- Carries a ring magnet next to the piston of a 32 mm air cylinder, so that sensors outside the tube can find the piston.
- Magnet: bonded, brittle, 31 mm outside, 22 mm inside, 3 mm long. It must not carry the clamp load.
- The holder and piston sit on a 10.96 mm stud, clamped between a 15.9 mm rod shoulder and the piston. The piston's face is flat, 31.7 mm across, with an O-ring recess of 13.4 mm that the holder must cover.
- Datum is the rod shoulder; the piston's face comes at 4.2 mm.
- A fixed collar face, 29 mm across with a 19 mm pocket, stands 0.5 mm in front of the datum. If the user sets the stroke wrongly, the holder strikes it with 603 N.
- Make 3,000 a year.

The magnet has to be trapped but not squeezed. A hub of 21.8 mm passes through it and is 3.1 mm high against the magnet's 3 mm. The clamp force therefore runs from the rod through the hub to the piston, and the magnet keeps 0.1 mm of end play.

A flange 1.1 mm thick and 31 mm across shuts the magnet in on the rod side. It also shields the magnet from a direct hit if the stroke is set wrongly. At 31 mm it stays half a millimetre clear of the bore all round.

The hub's end covers the 13.4 mm recess, so the O-ring can't escape. The bore is 11 mm for the 10.96 mm stud.

Aluminium 6061-T6 doesn't short-circuit the field as steel would. Hub and bore are turned from bar in one chucking, which keeps them concentric, and the part is then faced to length.

The part in OpenSCAD (millimetres):

```openscad
// Magnet holder.

$fn = 96;

EDGE = 0.3;  // lead-in on bores and spigots
STUD_D = 11;
MAGNET_OD = 31;
MAGNET_ID = 22;
MAGNET_L = 3;
MAGNET_PLAY = 0.1;
HOLDER_L = 4.2;
HOLDER_HUB_D = MAGNET_ID - 2 * MAGNET_PLAY;
HOLDER_FLANGE = HOLDER_L - MAGNET_L - MAGNET_PLAY;

module holder() {
    rotate_extrude()
        polygon([
            // flange
            [STUD_D / 2 + EDGE, 0],
            [MAGNET_OD / 2 - EDGE, 0],
            [MAGNET_OD / 2, EDGE],
            [MAGNET_OD / 2, HOLDER_FLANGE],
            // hub
            [HOLDER_HUB_D / 2, HOLDER_FLANGE],
            [HOLDER_HUB_D / 2, HOLDER_L - EDGE],
            [HOLDER_HUB_D / 2 - EDGE, HOLDER_L],
            // stud bore
            [STUD_D / 2 + EDGE, HOLDER_L],
            [STUD_D / 2, HOLDER_L - EDGE],
            [STUD_D / 2, EDGE]
        ]);
}

holder();
```
